- Straddles a servo joint in a desktop robot arm and carries the next link.
- Datum: the joint's axis and the middle plane between the two sides.
- Driven side: a 20 mm horn disc whose face is 26 mm from the middle plane, with four M3 threads on a 14 mm circle. Its central screw must stay reachable.
- Free side: a flanged bearing, 8 mm outside and 4 mm wide, flange 9.5 × 0.9 mm. It is pressed in from outside, and its inner face must lie 24.9 mm from the middle plane.
- The horn is on the left at some joints and on the right at others.
- Next link: bolts to a flat face 52 mm from the axis, with four M3 screws on a 14 mm circle. Nuts and screw ends stand 4 mm proud inside.
- The servo's bracket turns between the sides; its corner is 41 mm from the axis.
- Load: 2.1 N m at stall, all through the horn.
- 3,000 a year, indoors.

One symmetrical U serves every joint. Both legs carry the 14 mm circle of M3 holes and the same 7.99 mm seat, so either leg can take the horn or the bearing. On the horn side the seat gives access to the central screw.

The legs are 2 mm thick and 56 mm apart outside. That puts their inner faces on the horn at 26 mm, and the bearing's inner face at 28 + 0.9 − 4 = 24.9 mm. A 0.3 mm chamfer outside leads the bearing in.

Arm loads bend the 25 mm legs edgewise, but they twist the web between fold and bolts. Through the hole there, at stall, that is at most 3 × 2,100 / ((25 − 3.2) × 2²) = 72 MPa in shear. The turning corner clears the screw ends on the web by 50 − 4 − 41 = 5 mm.

The blank is laser-cut from 5052-H32 and folded twice at 2 mm radius. The seats are reamed in line after folding and masked for anodising. Legs and web have two further M3 holes each.

CAD program (build123d, mm):

```python
"""U bracket. The web's outer face lies at z = 0; the joint's axis runs along y at z = 52, and y = 0 is the middle plane."""

from build123d import *

M3_HOLE = 3.2
SHEET, BEND_R = 2, 2  # bend radius of one thickness
PATTERN_R, PATTERN_EYE = 7, 8  # horn face: four M3 on a 14 circle, round an 8 eye
PATTERN = [(PATTERN_R, 0), (0, PATTERN_R), (-PATTERN_R, 0), (0, -PATTERN_R)]
STRAP_W, U_SPAN, U_REACH, U_WEB_HOLE = 25, 56, 52, 19
U_LEG_HOLES = (16.5, 33.5)
PIVOT_SEAT, PIVOT_LEAD_IN = 7.99, 0.3  # N7 for the bearing's outer ring
ON_FACE = (Align.CENTER, Align.CENTER, Align.MIN)


def rounds(spots, d, z0, z1, mode=Mode.ADD):
    with Locations(*[(x, y, z0) for x, y in spots]):
        Cylinder(d / 2, z1 - z0, align=ON_FACE, mode=mode)


def eyes(spots, d):
    with Locations(*spots):
        Circle(d / 2, mode=Mode.SUBTRACT)


def shifted(spots, by):
    return [(x + by[0], y + by[1]) for x, y in spots]


def corner_section(length, height, t=SHEET, r=BEND_R):
    """A folded corner: its outer faces run from the origin along +x and +y."""
    with BuildSketch() as section:
        Polygon((0, 0), (length, 0), (length, t), (t, t), (t, height), (0, height), align=None)
        fillet(section.vertices().sort_by_distance((t, t, 0))[0], r)
        fillet(section.vertices().sort_by_distance((0, 0, 0))[0], r + t)
    return section.sketch


def strap_end(reach, eye=PATTERN_EYE):
    """A bracket's leg from the fold at y = 0 to its round end, with the horn pattern."""
    with BuildSketch() as leg:
        Rectangle(STRAP_W, reach, align=(Align.CENTER, Align.MIN))
        with Locations((0, reach)):
            Circle(STRAP_W / 2)
        eyes([(0, reach)], eye)
        eyes(shifted(PATTERN, (0, reach)), M3_HOLE)
    return leg.sketch


with BuildPart() as bracket:
    half = Plane((-STRAP_W / 2, -U_SPAN / 2, 0), (0, 1, 0), (1, 0, 0)) * corner_section(U_SPAN / 2, U_REACH + STRAP_W)
    extrude(half, STRAP_W, dir=(1, 0, 0))
    mirror(about=Plane.XZ)
    with BuildSketch(Plane.XZ):
        add(strap_end(U_REACH, PIVOT_SEAT))
        eyes([(0, z) for z in U_LEG_HOLES], M3_HOLE)
    extrude(amount=U_SPAN, both=True, mode=Mode.INTERSECT)
    seats = [edge for edge in bracket.edges().filter_by(GeomType.CIRCLE) if abs(2 * edge.radius - PIVOT_SEAT) < 0.001]
    chamfer([edge for edge in seats if abs(edge.arc_center.Y) > U_SPAN / 2 - 0.1], PIVOT_LEAD_IN)
    rounds([(0, 0)], PATTERN_EYE, 0, SHEET, Mode.SUBTRACT)
    rounds([*PATTERN, (0, U_WEB_HOLE), (0, -U_WEB_HOLE)], M3_HOLE, 0, SHEET, Mode.SUBTRACT)

result = bracket.part
```
